When a small rocket lander hits the ground, its tank deck dips towards the lid of the electronics case below. A soft stop is wanted between them, glued to the deck's underside. The deck is a thin disc 380 mm across, and the lid lies 14.2 mm beneath it. From the vehicle's axis, the lid's outer walls stand at X ±150 and Y ±118, and its top edges are rounded by 8 mm. A screw head and washer, 30 mm across, hang 4.8 mm below the deck's centre. Steel straps pass at X ±221. The case has to rise 4 mm before it can slide out for service. One is needed a year.

The lid's thin top would dish if it were pressed in the middle, so the stop should meet it only near the walls. I make a frame of 10 mm foam, which leaves 4.2 mm over the lid, just enough for the case to rise.

The outside is 400 × 290 mm, which covers the lid all round and stays 21 mm clear of the straps. Its ends and corners overhang the round deck, which does no harm in a soft, light piece. The window is 240 × 176 mm. Its edge lies 30 mm inside the lid's walls, so with the rounded edge taken off, a strip 22 mm wide meets flat plastic. The window also clears the washer and screw head at the centre.

The outline and window are cut from sheet in one pass, with no tool to pay for. The window's corners are rounded to 20 mm, so the foam doesn't tear there when it is handled.

CAD program (build123d, mm):

```python
"""Upper cushion. A frame, which meets the lid where its walls stiffen it."""

from build123d import *

CUSHION_L, CUSHION_W, CUSHION_T, CUSHION_CORNER = 400, 290, 10, 3
CUSHION_WINDOW = (240, 176)
CUSHION_WINDOW_CORNER = 20


def cushion_blank():
    with BuildPart() as cushion:
        with BuildSketch():
            RectangleRounded(CUSHION_L, CUSHION_W, CUSHION_CORNER)
        extrude(amount=CUSHION_T)
    return cushion.part


with BuildPart() as cushion:
    add(cushion_blank())
    with BuildSketch():
        RectangleRounded(*CUSHION_WINDOW, CUSHION_WINDOW_CORNER)
    extrude(amount=CUSHION_T, mode=Mode.SUBTRACT)

result = cushion.part
```
